Where two sections of a plastic pressure hull meet, eight M5 cap screws hold an inner flange. We need a piece between the screw heads and that flange, because the plastic yields at about 25 MPa and each screw is tightened to roughly 1 kN. All sizes are from the hull's axis. The screws stand on radius 76, the first at 22.5° from horizontal, then every 45°. The wall around the flange has radius 82, and the opening of radius 68 must stay free for the electronics to slide through. In the bow the piece also carries a leak probe, 24 × 10, centred 75 below the axis, with two M3 screws 31 apart. The inside is dry. There are two joints in each vehicle, so 120 pieces a year.

A bare M5 head, 8.5 across over a 5.5 hole, has 33 mm² to press on. At 1 kN that is 30 MPa, more than the plastic bears. A continuous ring shares the load: from radius 68.5 to 81.5 it offers about 740 mm² for each screw, or 1.3 MPa on average. The plastic is pressed hardest near the heads: even if the load spread only at 45° through the 4 mm, it would have about 160 mm² there, or 6 MPa, a quarter of what the plastic bears.

Both edges stay 0.5 clear of the opening and the wall. The ring is flat, so it is cut by laser from 4 mm aluminium 6061-T6, with eight 5.5 holes in the same cut. Only the two M3 threads for the probe are tapped afterwards, right through. They sit 15.5 either side of the middle, between two screw holes. Both rings get them, so one piece serves bow and stern.

CAD program (CadQuery, mm):

```python
"""Joint ring."""

import cadquery as cq

SIDES = (-1, 1)
CLEAR = {2: 2.4, 3: 3.4, 4: 4.5, 5: 5.5, 6: 6.6, 8: 9}

CENTRE_BORE_R, END_BORE_R = 68, 82
JOINT_RING = 4
JOINT_SCREW_R = 76
EAR = 7
PROBE_BOX = (24, 10, 5)
PROBE_HEIGHT = -75


def ears(box, at=(0, 0)):
    return [(at[0] + side * (box[0] + EAR) / 2, at[1]) for side in SIDES]


def make_joint_ring():
    """Spreads the joint screws' load on the plastic; the bow's carries a leak probe"""
    return (
        cq.Workplane("XY")
        .circle(END_BORE_R - 0.5)
        .circle(CENTRE_BORE_R + 0.5)
        .polarArray(JOINT_SCREW_R, 22.5, 360, 8)
        .circle(CLEAR[5] / 2)
        # M3 taps; threads stand at their major diameter
        .pushPoints(ears(PROBE_BOX, (0, PROBE_HEIGHT)))
        .circle(3 / 2)
        .extrude(JOINT_RING)
    )


result = make_joint_ring()
```
